Aircraft wiring plugs into a servo at a nine-way D-sub connector, and this is the panel that holds it. The connector sits behind the panel and its shell pokes through.

From the panel's centre: the shell's inside is 8.36 mm wide and 16.92 mm high with 2.6 mm corners, its sheet 0.4 mm thick and its sides tapered 10°. Two 4-40 screw locks pass through at 12.5 mm above and below. Three M3 screws hold the panel, at 9 mm to each side and 20 mm below. Behind it stand a 27 mm round neck and, at the lower screw, an 8 mm spacer. Above, a 28 mm inspection cap must unscrew outward past the panel; its rim comes down to 25.5 mm above the panel's centre. The shell is 5.9 mm long and must stand out at least 4 mm.

Plugging takes about 30 N, and the panel may be knocked during servicing. Dusty, dry surroundings; 300 a year. Keep within 45 × 55 mm.

The connector's short shell settles the thickness: at 1.5 mm, 4.4 mm of it still stands out for the plug. So thin a panel should spring back when knocked, so I use 7075-T6 rather than a softer sheet. It is cut by laser, tumbled and primed.

The opening follows the shell's D shape with 0.4 mm of room all round, so the plug's load goes into the screw locks and not into the shell. Their 3.1 mm holes keep 1.9 mm of metal beside the opening.

The panel is 50 mm high, which carries it 5 mm past the lower screw, and is symmetrical about the connector. It is 40 mm wide and has 3 mm corners. Its top edge has no support behind it, and clears the inspection cap by 0.5 mm. The three fixing holes are 3.4 mm.

The model, in CadQuery:

```python
"""Green plate. The socket's panel. The plug meets the socket outside it, and is screwed to the two screw locks."""

import math
import cadquery as cq

ENTRY_SCREWS = 20
GREEN_T = 1.5
NECK_SCREWS = 9
GREEN_W, GREEN_H, GREEN_R = 40, 50, 3
SOCKET_W, SOCKET_H, SOCKET_R, SOCKET_SHEET = 8.36, 16.92, 2.6, 0.4  # inside the front shell
SCREW_LOCKS = [(0, 12.5), (0, -12.5)]


def slope(angle):
    return math.tan(math.radians(angle))


ENTRY_HOLES = [(0, ENTRY_SCREWS), (0, -ENTRY_SCREWS), (NECK_SCREWS, 0), (-NECK_SCREWS, 0)]


def d_shape(grown):
    """The inside of the socket's front shell, grown all round; its long side is on +x."""
    x, long = SOCKET_W / 2 - SOCKET_R, SOCKET_H / 2 - SOCKET_R
    short = long - 2 * x * slope(10)
    centres = [(x, -long), (x, long), (-x, short), (-x, -short)]
    return cq.Workplane("XY").polyline(centres).close().offset2D(SOCKET_R + grown, "arc")


plate = (
    cq.Workplane("XY")
    .rect(GREEN_W, GREEN_H)
    .extrude(GREEN_T)
    .edges("|Z")
    .fillet(GREEN_R)
    .cut(d_shape(2 * SOCKET_SHEET).extrude(GREEN_T))
    .faces(">Z")
    .workplane(origin=(0, 0, 0))
    .pushPoints(ENTRY_HOLES[1:])
    .hole(3.4)
    .pushPoints(SCREW_LOCKS)
    .hole(3.1)
)

result = plate
```
